The controls on a robot's rear wall must be easy to reach, yet sit back from knocks. They need a sunken tray behind a slot in the wall.

- Wall: 4 mm plastic, leaning in 1° toward the top, with a round-ended slot of 264 × 44 mm.
- From left to right: key switch, push button, selector and stop button, each for a 22.3 mm hole, with bezels and contact blocks 29.5 mm wide; an Ethernet socket, 20 mm body and 27 mm flange, with two holes for 2.9 mm self-tapping screws, one 10 mm left of and 10 mm above its middle, the other 10 mm right of and 10 mm below it; a display, 48 × 18 mm face, with M3 threads at ±28 and ±15 mm from its middle.
- The stop button's 40 mm head stands 32 mm off its panel, and may stand at most 15 mm proud of the wall.
- Contact blocks reach 47 mm behind the panel's face. A battery lies 74 mm inside the wall's outer face.
- A terminal strip, 240 mm long with screws 212 mm apart, sits above the tray, its base 31 mm over the slot's middle.
- Indoors.
- 300 a year.

Depth comes first. The stop button asks for at least 32 − 15 = 17 mm behind the wall's outer face, and the battery allows 74 − 47 = 27 mm. The panel lies 19.4 mm back: the button stands 12.6 mm proud, and about 8 mm stays free behind the contacts.

The tray has 3 mm walls and a flange that leans with the wall. It overlaps the slot by 10 mm at the ends and 8.5 mm above and below, and is glued from inside.

The four controls stand 37 mm apart, which leaves 7.5 mm between bezels and about 2 mm round the stop button's head. Their holes are 22.4 mm. The socket has a 20.4 mm hole and two screw bosses behind it, the display a window and four 3.4 mm holes. Two posts on the tray's roof carry the terminal strip.

Features thus face three ways, and a mould with slides would not pay at 300 a year. Printed PA12 needs no tool, holds self-tapping screws and takes paint.

The part in CadQuery (millimetres):

```python
"""Panel recess. z = 0 is the face that carries the controls; y is up."""

import math

import cadquery as cq

LENGTH = 924
BASE_Z, BASE_T = 22, 8
FLOOR = BASE_Z + BASE_T
WALL = 4
DRAFT = 1  # the walls lean in to leave the tool
PANEL_L, PANEL_H, PANEL_Z, PANEL_Y, PANEL_T = 264, 44, 181, -440, 3
KEY_X, BUTTON_X, SELECTOR_X, STOP_X, SOCKET_X, DISPLAY_X = -111, -74, -37, 0, 36, 86
DISPLAY_W, DISPLAY_H = 48, 18
DISPLAY_SCREWS = [(x, y) for x in (-28, 28) for y in (-15, 15)]
SOCKET_SCREWS = [(-10, 10), (10, -10)]
TERMINALS_L, TERMINALS_Y, TERMINALS_Z = 240, -442, 212  # terminal strip on the panel recess
CLEAR = {3: 3.4, 4: 4.5, 5: 5.5, 6: 6.6, 8: 9}
TERMINALS_SCREWS = [(side * (TERMINALS_L / 2 - 14), PANEL_Y - TERMINALS_Y) for side in (-1, 1)]


def shifted(points, x, y):
    return [(x + u, y + v) for u, v in points]


lean = math.radians(DRAFT)
rise = PANEL_Z - FLOOR
wall = cq.Plane(
    origin=(0, rise * (math.cos(lean) - 1), LENGTH / 2 - WALL + PANEL_Y - rise * math.sin(lean)),
    xDir=(1, 0, 0),
    normal=(0, math.sin(lean), math.cos(lean)),
)
top = TERMINALS_Z - PANEL_Z
terminals = cq.Workplane("XZ", origin=(0, top, 0)).pushPoints(TERMINALS_SCREWS)
socket_screws = cq.Workplane("XY").pushPoints(shifted(SOCKET_SCREWS, SOCKET_X, 0))

recess = (
    cq.Workplane("XY")
    .workplane(offset=-PANEL_T)
    .slot2D(PANEL_L + 2 * PANEL_T, PANEL_H + 2 * PANEL_T)
    .extrude(40)
    .union(cq.Workplane(wall).slot2D(PANEL_L + 20, PANEL_H + 17).extrude(-PANEL_T))
    .union(terminals.circle(4.5).extrude(top - PANEL_H / 2))
    .cut(terminals.circle(1.15).extrude(7.5))
    .cut(cq.Workplane(wall).rect(PANEL_L + 60, PANEL_H + 60).extrude(40))
    .cut(cq.Workplane("XY").slot2D(PANEL_L, PANEL_H).extrude(40))
)

controls = (
    cq.Workplane("XY")
    .pushPoints([(KEY_X, 0), (BUTTON_X, 0), (SELECTOR_X, 0), (STOP_X, 0)])
    .circle(22.4 / 2)  # IEC 60947-5-1 panel hole
    .extrude(-PANEL_T)
)
socket = cq.Workplane("XY").center(SOCKET_X, 0).circle(10.2).extrude(-PANEL_T)
display = (
    cq.Workplane("XY")
    .center(DISPLAY_X, 0)
    .rect(DISPLAY_W + 0.6, DISPLAY_H + 0.6)
    .pushPoints(DISPLAY_SCREWS)
    .circle(CLEAR[3] / 2)
    .extrude(-PANEL_T)
)

result = (
    recess.cut(controls)
    .cut(socket)
    .cut(display)
    .union(socket_screws.circle(3.5).extrude(-8))
    .cut(socket_screws.circle(1.15).extrude(-8))
)
```
